Design the wearing block of a car's disc brake pad, which sits on a steel backing plate and rubs on the disc. Positions are from the piston axis, with y toward the axle.
- Backing plate: steel, 5 mm thick, coated with adhesive. It has 16 mm through holes at (±28, 3.5) and a 5 mm blind hole, 2.5 mm deep, at (0, 8.5). Its body is about 92 mm long and spans y -18 to 21 at the middle.
- Disc: 134 mm radius, centre at y 116. With new pads its face is 9.1 mm from the plate.
- Clamping force up to 18.1 kN; drag up to 5 kN along the pad.
- At least 8 mm of wear.
- 400,000 a year, exposed to heat and water.

Heat and drag call for a resin that cures and does not melt, so the lining is bound with phenolic (bakelite), hot pressed straight onto the glued plate. Fibres and fillers for friction remain to be settled by test.

It is 9 mm thick, which leaves 0.1 mm to the disc. The block covers about 3,200 mm², so 5 kN shears the joint with 1.6 MPa. The lining also fills both 16 mm holes and the small blind one, so it is keyed to the plate as well as glued.

The outer edge stays about 1 mm inside the disc's rim; otherwise an unworn lip would form beyond it. Toward the disc the ends slope back from x ±45 to ±36, so that the leading edge does not dig in when new. Sides with 2° of draft release from the mould.

The part in CadQuery (millimetres):

```python
"""Lining."""

import cadquery as cq

PLATE_T = 5
LINING_T = 9
PEG_Y, PEG_D, PEG_H = 8.5, 5, 2.5  # the lining fills this blind hole of the plate
SPIGOTS, SPIGOT_HOLE = [(-28, 3.5), (28, 3.5)], 16  # the lining fills these holes of the plate
LINING_HALF = [(0, -20.4, 130), (42, -10.6, 5), (45, 4, 10), (38.5, 26.5, 4), (0, 17.5, 98)]


def both_sides(half):
    return half + [(-x, *rest) for x, *rest in reversed(half) if x]


def outline(points):
    """A polygon; the third number rounds that corner."""
    corners = [(x, y) for x, y, _ in points]
    flat = cq.Sketch().polygon(corners + corners[:1])
    for x, y, radius in points:
        flat = flat.reset().vertices(cq.selectors.NearestToPointSelector((x, y, 0))).fillet(radius)
    return flat.reset()


# chamfered ends, and the flat face toward the disc at z = -LINING_T; the plate begins at z = 0
envelope = (
    cq.Workplane("XZ")
    .polyline(both_sides([(50, 1), (50, -4), (36, -LINING_T)]))
    .close()
    .extrude(100, both=True)
)
peg = cq.Workplane("XY").center(0, PEG_Y).circle(PEG_D / 2).extrude(PEG_H)
spigots = cq.Workplane("XY").pushPoints(SPIGOTS).circle(SPIGOT_HOLE / 2).extrude(PLATE_T)

result = (
    cq.Workplane("XY")
    .placeSketch(outline(both_sides(LINING_HALF)))
    .extrude(-(LINING_T + 1), taper=2)  # 1 over, trimmed by the envelope
    .intersect(envelope)
    .union(peg)
    .union(spigots)
)
```
